- Hollow beam between a robot's elbow casing and its wrist unit, whose faces are 980 mm apart. 400 a year. Weight here loads two drives.
- Datum: the rear face, on the centre line.
- Casing: 200 mm face, 120 mm recess 5.5 mm deep, 16 M10 threads on a 178 mm circle (11.25° from the bottom, then every 22.5°, but 25.75° instead of 33.75°), one 8 mm dowel on that circle, level with the centre, on the right when looking toward the wrist.
- Wrist: 70 mm recess 5 mm deep (its floor is the collar of a bearing sleeve, which only the forearm holds in), four holes for M16 at ±40 mm across and ±30 mm in height, one 8 mm dowel 50 mm below centre.
- Inside turns a 28 mm pipe. A bearing housing, 64 mm across, enters 48 mm from the rear; a 34 mm coupling enters 23 mm from the front.
- Bending: 11 kN m at the elbow axis, 55 mm behind the datum, falling to zero 1495 mm ahead; 22 kN m in an emergency stop.
- Clips for cable and hose sit on top at 240, 600 and 930 mm, with spare points for users.

Bending falls steadily toward the wrist, so the wall should too. A sand casting on a long core gives that taper, both ends and the clip bosses in one piece. A356-T6 keeps it light.

The tube is 128 mm outside. Its wall is 26 mm or more up to 130 mm from the rear, then thins to 10 mm at 790 mm. At 130 mm an emergency stop gives 19.4 kN m / 180 cm³ = 108 MPa; a 10 mm wall would see 191.

The rear flange is 20 mm thick. The same stop pulls the outermost M10 with about 4 × 21.2 / (16 × 0.178) = 30 kN. The flange's back is turned flat down to 156 mm across, so that washers sit square.

At the front the bore closes to 56 mm. This leaves solid metal for M16 threads 41 mm deep. Turned spigots centre both joints, and the dowels fix their angle. The front spigot also holds the wrist's bearing sleeve in, so it is as long as its recess is deep: turn it up to 0.05 mm shorter, never longer, or the faces won't meet. Eight bosses on top are tapped M6.

The model, in build123d:

```python
"""Forearm."""

import math
from functools import cache
from typing import NamedTuple
from build123d import *

FOREARM_L = 1550
STOCK = 3  # on cast faces that are machined
LEAD_IN = 0.8  # chamfer at the mouth of a seat
MILLED_PLAY = 0.16
SLOT_RUN, SLOT_PLAY = 2, 0.02  # a slot is so much longer and wider than its dowel; this part has none
PITCH = {3: 0.5, 4: 0.7, 5: 0.8, 6: 1, 8: 1.25, 10: 1.5, 12: 1.75, 16: 2, 20: 2.5}
CLEAR = {3: 3.4, 4: 4.5, 5: 5.5, 6: 6.6, 8: 9, 10: 11, 12: 13.5, 16: 17.5, 20: 22}
JOINT_DOWEL = (8, 20)  # diameter and length; one clocks each joint
X = Vector(1, 0, 0)
Y = Vector(0, 1, 0)
DOWN = (Align.CENTER, Align.CENTER, Align.MAX)


def facing(way, x=0, y=0, z=0, across=None):
    """A place whose z points along way."""
    return Location(Plane((x, y, z), x_dir=across or (Y if abs(way.X) > 0.9 else X), z_dir=way))


def polar(r, angle):
    return r * math.cos(math.radians(angle)), r * math.sin(math.radians(angle))


def circle_of(place, d, angles, start=0):
    """Places on a bolt circle; angles is a list, or a count of even steps."""
    angles = [start + 360 * k / angles for k in range(angles)] if isinstance(angles, int) else angles
    return [place * Pos(*polar(d / 2, a)) for a in angles]


def grid_of(place, xs, ys):
    return [place * Pos(x, y) for x in xs for y in ys]


def both(*sizes):
    return [side * size for size in sizes for side in (-1, 1)]


class Holes(NamedTuple):
    """Like holes, each going in against the z of its place. kind: drilled, blind, pointed, tapped, tapped through, reamed, dowel (reamed blind), slot (for a dowel, along x), groove, or seat (bored, with a lead-in)."""
    kind: str
    places: list
    d: float
    depth: float
    sunk: float = 0  # diameter of a countersink


def tap_drill(d):
    return round(d - PITCH[d] + 0.01, 1)


CASING_FRONT = -55
FLANGE_R, FLANGE_T, FLANGE_PCD, FLANGE_SCREWS = 100, 20, 178, 16
FLANGE_SHIFTS = {2: 8, 5: -8}  # two screws underneath stand so many degrees nearer the middle, where the casing has metal for their threads
FLANGE_ANGLES = [360 * (k + 0.5) / FLANGE_SCREWS + FLANGE_SHIFTS.get(k, 0) for k in range(FLANGE_SCREWS)]
FLANGE_SPIGOT = (120, 5)
TUBE_R, TUBE_WALL = 64, 10
TUBE_ROOT_WALL, TUBE_TAPER_END = 26, 790
WRIST_JOINT = 515  # the wrist unit's face, from the wrist's axis, which lies 1495 ahead of the datum
TUBE_L = FOREARM_L + CASING_FRONT - WRIST_JOINT
TUBE_CONE = (76, 130)
TUBE_NOSE_BORE, TUBE_NOSE_L = 56, 55
WRIST_SPIGOT = (70, 5)
WRIST_BOLT, WRIST_BOLT_D = (40, 30), 16
WRIST_DOWEL_Z = -50
PADS, PAD_D, PAD_Z = [(-240, 30), (-410, 46), (-600, 30), (-930, 30)], 30, 67  # pairs of bosses; the wide pair runs down the sides as ribs


def rounded(corners, r):
    with BuildSketch() as outline:
        Polygon(*corners, align=None)
        fillet(outline.vertices(), r)
    return outline.sketch


def prism(plane, outline, height):
    with BuildPart() as block:
        with BuildSketch(plane):
            add(outline)
        extrude(amount=height)
    return block.part


def drafted_between(plane, low, high):
    """All that lies between two levels, which close in by a degree to each side of the parting."""
    fall = 300 * math.tan(math.radians(1))
    return prism(plane.offset(-300), rounded([(-300, low + fall), (0, low), (300, low + fall), (300, high - fall), (0, high), (-300, high - fall)], 1), 600)


def revolved(profile, place=Location(), r=0):
    """A body of revolution about the z of its place, from (radius, z) corners; r rounds those off the axis."""
    with BuildPart() as body:
        with BuildSketch(Plane.XZ) as half:
            Polygon(*profile, align=None)
            if r:
                fillet(half.vertices().filter_by(lambda v: v.X > 0), r)
        revolve(axis=Axis.Z)
    return body.part.moved(place)


def stepped(outside, inside=(), edge=0.5):
    """The (radius, z) corners of a turned piece, from steps (diameter, from, to) in rising z; outer corners are chamfered."""
    corners = [(d / 2, z) for d, *ends in outside for z in ends]
    corners += [(d / 2, z) for d, *ends in inside or [(0, outside[0][1], outside[-1][2])] for z in ends][::-1]
    profile = []
    for before, here, after in zip(corners[-1:] + corners[:-1], corners, corners[1:] + corners[:1]):
        come, go = Vector(here) - before, Vector(after) - here
        if edge and here[0] and come.cross(go).Z > 0 and min(come.length, go.length) > 2 * edge:
            profile += [tuple(Vector(here) + way.normalized() * edge)[:2] for way in (-come, go)]
        else:
            profile.append(here)
    return profile


def dowel_slot(d):
    with BuildSketch() as outline:
        SlotCenterToCenter(SLOT_RUN, d + SLOT_PLAY)
    return outline.sketch


def drill(*sets):
    """Cuts sets of holes in the piece that is being built."""
    for kind, places, d, depth, sunk in sets:
        mouth = LEAD_IN if kind == "seat" else max(sunk - d, 0) / 2
        profile = [(0, 0), (d / 2 + mouth, 0), *[(d / 2, -mouth)] * bool(mouth), (d / 2, -depth)]
        if kind == "tapped":
            profile += [(tap_drill(d) / 2, -depth), (tap_drill(d) / 2, -depth - 3 * PITCH[d])]
        profile.append((0, profile[-1][1] - (0.3 * d if kind in ("pointed", "dowel") else 0)))
        cutter = prism(Plane.XY, dowel_slot(d), -depth) if kind == "slot" else revolved(profile)
        with Locations(*places):
            add(cutter, mode=Mode.SUBTRACT)


FORWARD = facing(-X)
TUBE_FLANGE_HOLES = Holes("drilled", circle_of(FORWARD * Pos(0, 0, FLANGE_T), FLANGE_PCD, FLANGE_ANGLES), CLEAR[10], FLANGE_T)
TUBE_NOSE_HOLES = Holes("tapped", grid_of(FORWARD * Pos(0, 0, TUBE_L), both(WRIST_BOLT[0]), both(WRIST_BOLT[1])), WRIST_BOLT_D, 41)
TUBE_DOWEL_HOLES = Holes("dowel", [facing(X, 0, FLANGE_PCD / 2), facing(-X, -TUBE_L, 0, WRIST_DOWEL_Z)], JOINT_DOWEL[0], JOINT_DOWEL[1] / 2 + 1)
TUBE_PAD_HOLES = Holes("tapped", [Pos(x, y, PAD_Z) for x, half in PADS for y in both(half)], 6, 12)


@cache
def forearm_skin():
    cone_r, cone_l = TUBE_CONE
    back, nose = -FLANGE_SPIGOT[1], TUBE_L + WRIST_SPIGOT[1]
    with BuildPart() as skin:
        add(revolved([(0, back - 10), (FLANGE_R + STOCK, back - 10), (FLANGE_R + STOCK, FLANGE_T + 2), (cone_r, FLANGE_T + 6), (TUBE_R, cone_l), (TUBE_R, nose + 10), (0, nose + 10)], FORWARD, r=2))
        add(drafted_between(Plane.ZX, -nose - STOCK, STOCK - back), mode=Mode.INTERSECT)
        with Locations(*TUBE_PAD_HOLES.places):
            Cone(PAD_D / 2 + 2, PAD_D / 2 - 1, PAD_Z, align=DOWN)
    return skin.part


def forearm_room():
    root, r, nose = TUBE_R - TUBE_ROOT_WALL, TUBE_R - TUBE_WALL, TUBE_NOSE_BORE / 2
    return revolved([(0, -90), (root, -85), (root, TUBE_CONE[1]), (r, TUBE_TAPER_END), (r, TUBE_L - TUBE_NOSE_L - 60), (nose, TUBE_L - TUBE_NOSE_L), (nose, TUBE_L + 85), (0, TUBE_L + 90)], FORWARD, r=5)


(back_d, back_l), (nose_d, nose_l) = FLANGE_SPIGOT, WRIST_SPIGOT
turned = [(back_d - MILLED_PLAY, -back_l, 0), (2 * FLANGE_R, 0, FLANGE_T), (2 * TUBE_CONE[0] + 4, FLANGE_T, 40), (2 * FLANGE_R, 40, TUBE_L), (nose_d - MILLED_PLAY, TUBE_L, TUBE_L + nose_l)]
with BuildPart() as forearm:
    add(forearm_skin())
    add(forearm_room(), mode=Mode.SUBTRACT)
    add(revolved(stepped(turned), FORWARD), mode=Mode.INTERSECT)
    drill(TUBE_FLANGE_HOLES, TUBE_NOSE_HOLES, TUBE_DOWEL_HOLES, TUBE_PAD_HOLES)

result = forearm.part
```
